Seen from above this propeller turns clockwise and must lift 0.48 N at 5,400 rpm for about 6.3 mN m, on a toy that often hits walls and furniture. It goes on a 2 mm shaft with a flat 0.65 mm from the axis; taking z = 0 at the flat's lower shoulder, the shaft ends at z = 5.2 and has a 1 mm cross hole, square to the flat, at z = 1.6, while the gear hub below ends at z = -1.4 with a moulding stub up to 3.1 mm wide that may stand 0.5 mm proud. A hood reaches z = -0.1 between 8.8 and 16.6 mm from the axis, the aircraft's body begins 71 mm out, and the user must be able to change the propeller with a small screwdriver; 200,000 a year.

Thrust at low power wants a large, slow disc, so I go to 138 mm, which leaves 2 mm to the body. There are two blades, about 15 mm wide near the root and 9 mm at the tip, twisted from about 18° to 12°. The leading edge is straight and high, and the blades pass above the hood.

Polypropylene bends in a crash and springs back. Each blade lifts 0.24 N at about 48 mm, which makes 10.7 N mm at the hub, or about 6 MPa where the blade is 7.6 mm wide and on average 1.2 mm thick.

The bore is D-shaped, so the flat takes the torque and the screw doesn't. The hub lands on the flat's shoulder, which brings its screw hole in line with the shaft's. A 1.2 x 3 mm thread-forming screw bites in 2.2 mm of hub, and its point enters the cross hole and holds the lift. This hole needs a side core. A recess under the hub clears the gear's stub.

CAD program (CadQuery, mm):

```python
"""Propeller CW. Heights here are 27.2 mm more than the brief's: the flat's lower shoulder is at z = 27.2."""

import math
import cadquery as cq

DRAFT = 1
PLAY = 0.1
RELIEF_D = 4
RELIEF_DEPTH = 0.5
SHAFT_D = 2
SHAFT_PLAY = 0.03
FLAT_Y, FLAT_Z = 0.65, 27.2  # the flat that drives the propeller, and its shoulder
PROP_R, HUB_D, HUB_Z0, HUB_Z1, HUB_BORE = 69, 7.2, 26, 33, 2.05
LEADING_Y, ROOT_CORNER, TIP_Y, TIP_ROUND, BLADE_EDGE = 3.3, (16.5, -12), -5.8, 2.5, 0.8
BLADE_ROWS = [(0, -14.6, 32.3, 26.3, 1.1, 1.5), (PROP_R + 1, -6.3, 32.1, 30.1, 0.45, 1)]
CROSS_Z = 28.8
CROSS_SEAT = 2.9
CROSS_HEAD_ROOM_D = 2.6
CROSS_PILOT_D = 0.95


def turned(profile):
    """A solid of revolution through (radius, z) points, about the upright axis."""
    return cq.Workplane("XZ").polyline(profile).close().revolve(360, (0, 0, 0), (0, 1, 0))


def blade_arc(row, side):
    """Three (y, z) points of a blade section's upper (1) or lower (-1) line, from behind its round nose to its trailing edge."""
    _, trailing, leading_z, trailing_z, camber, thickness = row
    leading = LEADING_Y - BLADE_EDGE / 2
    return [
        (leading, leading_z + side * BLADE_EDGE / 2),
        ((leading + trailing) / 2, (leading_z + trailing_z) / 2 + camber + side * thickness / 2),
        (trailing, trailing_z + side * BLADE_EDGE / 2),
    ]


def blade_section(row):
    upper, lower = blade_arc(row, 1), blade_arc(row, -1)
    return (
        cq.Workplane("YZ", origin=(row[0], 0, 0))
        .moveTo(*upper[0])
        .threePointArc(upper[1], upper[2])
        .lineTo(*lower[2])
        .threePointArc(lower[1], lower[0])
        .threePointArc((LEADING_Y, row[2]), upper[0])
        .close()
        .val()
    )


def hub_bore():
    """A D-bore over a relief for the gear's gate: its flat takes the drive, and lands on the shaft's shoulder with the screw in line with the cross hole"""
    lead = 0.3
    mouth_z = HUB_Z0 + RELIEF_DEPTH
    bore = turned([
        (0, HUB_Z0),
        (RELIEF_D / 2 + RELIEF_DEPTH * math.tan(math.radians(DRAFT)), HUB_Z0),
        (RELIEF_D / 2, mouth_z),
        (HUB_BORE / 2 + lead, mouth_z),
        (HUB_BORE / 2, mouth_z + lead),
        (HUB_BORE / 2, HUB_Z1),
        (0, HUB_Z1),
    ])
    flat_y = FLAT_Y + (HUB_BORE - SHAFT_D + SHAFT_PLAY) / 2
    flat = cq.Workplane("XY", origin=(0, flat_y, FLAT_Z)).box(
        2 * SHAFT_D, SHAFT_D - flat_y, HUB_Z1 + 1 - FLAT_Z, centered=(True, False, False)
    )
    return bore.cut(flat)


def make_propeller_ccw():
    """Two tapered, twisted blades that turn anticlockwise, seen from above."""
    plan = (
        cq.Workplane("XY", origin=(0, 0, HUB_Z0 - 2))
        .polyline([
            (0.5, -LEADING_Y + 1),
            ROOT_CORNER,
            (PROP_R, TIP_Y),
            (PROP_R, LEADING_Y + PLAY),
            (0.5, LEADING_Y + PLAY),
        ])
        .close()
        .extrude(12)
        .edges("|Z and (not <X)")
        .fillet(TIP_ROUND)
    )
    loft = cq.Solid.makeLoft([blade_section(row) for row in BLADE_ROWS], True)
    blade = cq.Workplane(obj=loft).intersect(plan)

    hub = turned([
        (0, HUB_Z0),
        (HUB_D / 2 - 0.8, HUB_Z0),
        (HUB_D / 2, HUB_Z1 - 2.6),
        (HUB_D / 2, HUB_Z1),
        (0, HUB_Z1),
    ])
    hub = hub.faces(">Z").edges().fillet(0.4)

    cross_place = cq.Workplane("XZ", origin=(0, CROSS_SEAT, CROSS_Z))
    head_room = cross_place.circle(CROSS_HEAD_ROOM_D / 2).extrude(-2)
    pilot = cq.Workplane("XZ", origin=(0, CROSS_SEAT, CROSS_Z)).circle(CROSS_PILOT_D / 2).extrude(CROSS_SEAT)

    return (
        hub.union(blade)
        .union(blade.rotate((0, 0, 0), (0, 0, 1), 180))
        .cut(hub_bore())
        .cut(head_room)
        .cut(pilot)
    )


result = make_propeller_ccw().mirror("YZ")
```
